Feed rollers of a harvester head grip the stem with toothed ribs, 18 on each of two rollers, or 2,160 a year. A rib stands on a drum 312 mm in diameter and 280 mm long, between end rims of 336 mm diameter and 9.5 mm thickness, at a slant of 23° to the roller's axis, and its teeth end on a 390 mm circle. Each roller pulls with up to 12.3 kN and presses harder still, in bark, grit and frost; thin stems run close behind the rear rim, so the teeth there must reach about 10 mm past that rim's outer face.

Wear and bending both fall on a thin upright blade, so it is 7.9 mm wear steel of 450 HB, laser-cut complete with its teeth. At over two thousand a year, nothing is machined afterwards.

If 100 mm of one rib takes the whole pull at the teeth's tips, 39 mm above the drum, its foot bends with about 460 MPa. This steel bears that; S355 would yield.

A slanted line on a drum is curved, so the foot is cut as a shallow arc and follows the drum within 0.6 mm. But the laser cuts it square, so toward each end only one edge sits down, and under the other a gap opens to 3.1 mm: there the fillet weld's leg must be larger by the gap. Thirteen teeth, 11 mm deep and 25.8 mm apart, have 4 mm flats at their tips, and their height follows the same curve to stay on the circle.

At the rear a 24 mm horn passes over the rim and ends about 11 mm beyond it, where the thin stems run.

The part in CadQuery (millimetres):

```python
"""Roller rib. Stands on the drum at a slant: x runs along it toward the rear rim, y away from the roller's axis."""

import math
import cadquery as cq

T8 = 7.94
T10 = 9.53
ROLLER_SPAN, DRUM, RIM, TEETH_TIP = (-285, 14), 312, 336, 390
DRUM_LENGTH = ROLLER_SPAN[1] - ROLLER_SPAN[0] - 2 * T10
RIB_SLANT = 23
RIB_TEETH = 13
RIB_TOOTH = 11
RIB_HORN = 24

sine, cosine = math.sin(math.radians(RIB_SLANT)), math.cos(math.radians(RIB_SLANT))
half = (DRUM_LENGTH / 2 - T8 / 2 * sine) / cosine - 0.3
height = lambda radius, x, off=0: math.sqrt(radius**2 - max(0, abs(x) * sine - off) ** 2)
end, teeth = half + RIB_HORN, []
step = (end + half - 2) / (RIB_TEETH - 0.5)
for k in range(RIB_TEETH):
    x = end - 2 - k * step
    tip = height(TEETH_TIP / 2, x)
    teeth += [(x + step / 2 - 2, tip - RIB_TOOTH), (x + 2, tip), (x - 2, tip), (x - step / 2 + 2, tip - RIB_TOOTH)]
foot, rim = (height(d / 2, half, T8 / 2 * cosine) + 0.15 for d in (DRUM, RIM))
rib = (
    cq.Workplane("XY")
    .moveTo(-half, foot)
    .threePointArc((0, DRUM / 2 + 0.55), (half, foot))
    .polyline([(half, rim), (end, rim), *teeth[1:-1], (-half, teeth[-1][1])], includeCurrent=True)
    .close()
    .extrude(T8)
)

result = rib
```
